- Output shaft of a servo: 1.73 N m at stall, plus 86 N sideways from the horn. 5,000 a year.
- Datum: lower face of the lower bearing, z up.
- Lower bearing 5 x 11 x 3 on a fixed post: this part holds its outer ring. Upper bearing 6 x 10 x 3 from z = 9.2 must slide on.
- Driving pinion: 10 teeth, module 0.5, 20°, shift 0.45, axis 10.5 mm away, z = 1.8 to 6.3. Above it on that axis, a wheel of 7.02 mm radius.
- Horn: standard 25-tooth spline, 5.9 mm across, 4 mm long, M3 screw; top near z = 17.5.
- Angle sensor: springy blade 1.6 x 3 mm on the axis, z = 3 to 5.4.
- Fixed stop blocks above z = 6.35, from 5.2 mm radius outward. Their flat faces lie 1.6 mm beyond the radial lines at ±95° from mid travel.

A hob would run on from the spline into the bearing's journal, and this part also needs wheel, stop tab and blade slot. Metal injection moulding forms them together, and the yearly number carries the mould. Afterwards the part is tapped M3, case hardened and ground on both bearing seats.

The wheel has 32 teeth and a 4 mm face. A 13.4 mm hub below it leaves 1.2 mm round the lower bearing. The 6.5 mm collar can hardly grow: the neighbouring wheel passes 0.23 mm away.

The upper journal is 5.995 mm, so the bearing slides on with 0.2 mm end play. At the spline's root, 5.25 mm with a 3 mm thread inside, stall torque gives 1,730 / 25.4 = 68 MPa.

The stop tab is 3.2 mm wide, so its sides land flat on the blocks. It stands on teeth that never mesh. The 1.5 mm slot pinches the 1.6 mm blade and leaves no play.

The model, in build123d:

```python
"""Output gear."""

import math
from build123d import *

width = 20
stage_4 = (0.5, 10, 32, 0.45, 0.05)
pressure_angle = 20
root_fillet = 0.32


def wheel_of(stage):
    module, _, teeth, shift, backlash = stage
    return module, teeth, -shift, round(module * (teeth + 2 - 2 * shift), 2), backlash / 2


lower_bearing = (5, 11, 3)
hub_d, hub_h, output_face, output_fillet = 13.4, 1.85, 4, 0.55
collar_d = 6.5
collar_top = 9
upper_journal_d = 5.995  # g5: the upper bearing slides on
lower_seat_d, relief_d, relief_h = 10.99, 10, 3.3
slot_l, slot_w, slot_top, slot_lead_in = 4.6, 1.5, 5.8, 0.3
output_h, spline_l, spline_chamfer = 17.45, 4, 0.3
spline_teeth, spline_d, spline_root, spline_land = 25, 5.9, 5.25, 0.14  # standard 25T servo spline
horn_thread, horn_thread_l, horn_core, horn_core_l = 3, 6, 2.5, 9  # M3 horn screw
tab_w, tab_top, tab_root_r, tab_root_l = 3.2, 8.4, 0.5, 6.7
UP = (Align.CENTER, Align.CENTER, Align.MIN)


def level(z):
    return Plane.XY.offset(z)


def polar(r, angle):
    return r * math.cos(angle), r * math.sin(angle)


def turned(*profile):
    """A solid of revolution about Z from the (radius, z) corners of its section."""
    with BuildPart() as part:
        with BuildSketch(Plane.XZ):
            with BuildLine():
                Polyline(*profile, close=True)
            make_face()
        revolve(axis=Axis.Z)
    return part.part


def half_tooth(gear, r):
    """Half the angle that an involute tooth takes up at radius r."""
    module, teeth, shift, _, thinning = gear
    alpha = math.radians(pressure_angle)
    beta = math.acos(min(1, module * teeth / 2 * math.cos(alpha) / r))
    thickness = module * (math.pi / 2 + 2 * shift * math.tan(alpha)) - thinning
    return thickness / (module * teeth) + math.tan(alpha) - alpha - math.tan(beta) + beta


def toothed(gear, fillet_size=root_fillet):
    """The outline of a spur gear, with a tooth on +X."""
    module, teeth, shift, outside, _ = gear
    root, tip = module * (teeth / 2 + shift - 1.25), outside / 2
    round_off = fillet_size * module
    start = root + round_off
    flank = [(r, half_tooth(gear, r)) for r in (start + (tip - start) * t for t in (0, 0.15, 0.4, 0.7, 1))]
    waist, land = flank[0][1], flank[-1][1]
    foot = waist + round_off / root
    with BuildSketch() as tooth:
        with BuildLine():
            for side in (-1, 1):
                Spline([polar(r, side * half) for r, half in flank])
                ThreePointArc(polar(start, side * waist), polar(root + 0.32 * round_off, side * (waist + 0.32 * round_off / root)), polar(root, side * foot))
            ThreePointArc(polar(tip, -land), (tip, 0), polar(tip, land))
            Polyline(polar(root, -foot), polar(root - module, -foot), polar(root - module, foot), polar(root, foot))
        make_face()
    with BuildSketch() as sketch:
        Circle(root)
        with PolarLocations(0, teeth):
            add(tooth.sketch)
    return sketch.sketch


def serrations():
    """Corners of the output spline: straight flanks between a narrow land and a narrow root."""
    pitch, tip, root = 2 * math.pi / spline_teeth, spline_land / spline_d, spline_land / spline_root
    tooth = ((spline_root, root - pitch / 2), (spline_d, -tip), (spline_d, tip), (spline_root, pitch / 2 - root))
    return [polar(d / 2, k * pitch + angle) for k in range(spline_teeth) for d, angle in tooth]


def output_blank(stock=0):
    """The output gear before it is tapped, with `stock` on its two bearing seats."""
    wheel_top, spline_z = hub_h + output_face, output_h - spline_l
    journal_r, seat_r, spline_r, collar_r = upper_journal_d / 2 + stock, lower_seat_d / 2 - stock, spline_d / 2, collar_d / 2
    with BuildPart() as part:
        # Hub, collar and journal
        add(turned((0, 0), (hub_d / 2, 0), (hub_d / 2, wheel_top), (collar_r + 0.4, wheel_top), (collar_r, wheel_top + 0.2), (collar_r, collar_top), (journal_r, collar_top),
                   (journal_r, spline_z - spline_chamfer), (journal_r - spline_chamfer / 2, spline_z), (0, spline_z)))
        # Spline with its lead-in, and the hole of the horn's screw
        with BuildSketch(level(spline_z - spline_chamfer)):
            Polygon(*serrations(), align=None)
        extrude(amount=spline_l + spline_chamfer)
        add(turned((spline_r - spline_chamfer, output_h), (spline_r + 0.1, output_h), (spline_r + 0.1, output_h - spline_chamfer - 0.1)), mode=Mode.SUBTRACT)
        add(turned((0, output_h), (horn_thread / 2 + 0.2, output_h), (horn_core / 2, output_h - 0.45), (horn_core / 2 - 0.05, output_h - horn_core_l), (0, output_h - horn_core_l)), mode=Mode.SUBTRACT)
        # Wheel, and the stop tab, which stands on teeth that never come into mesh
        extrude(level(hub_h) * toothed(wheel_of(stage_4), output_fillet), output_face)
        with BuildSketch(level(hub_h)):
            Circle(wheel_of(stage_4)[3] / 2)
            Rectangle(width, tab_w, align=(Align.MAX, Align.CENTER), mode=Mode.INTERSECT)
            Circle(collar_r - 0.2, mode=Mode.SUBTRACT)
        extrude(amount=tab_top - hub_h)
        with BuildSketch(Plane.YZ.offset(-tab_root_l)):
            with Locations((0, wheel_top + tab_root_r)):
                Rectangle(tab_w + 2 * tab_root_r, tab_root_r, align=(Align.CENTER, Align.MAX))
                with GridLocations(tab_w + 2 * tab_root_r, 0, 2, 1):
                    Circle(tab_root_r, mode=Mode.SUBTRACT)
        extrude(amount=tab_root_l - 2)
        # Seat of the lower bearing, and slot for the potentiometer's blade
        add(turned((0, 0), (seat_r + 0.3, 0), (seat_r, 0.3), (seat_r, lower_bearing[2]), (relief_d / 2, lower_bearing[2]), (relief_d / 2, relief_h), (0, relief_h)), mode=Mode.SUBTRACT)
        with BuildSketch():
            SlotOverall(slot_l, slot_w)
        extrude(amount=slot_top, mode=Mode.SUBTRACT)
        with BuildSketch(level(relief_h)):
            SlotOverall(slot_l + 2 * slot_lead_in, slot_w + 2 * slot_lead_in)
        extrude(amount=1.5 * slot_lead_in, taper=35, mode=Mode.SUBTRACT)
    return part.part


with BuildPart() as part:
    add(output_blank())
    with Locations((0, 0, output_h - horn_thread_l)):
        Cylinder(horn_thread / 2, horn_thread_l, align=UP, mode=Mode.SUBTRACT)

result = part.part
```
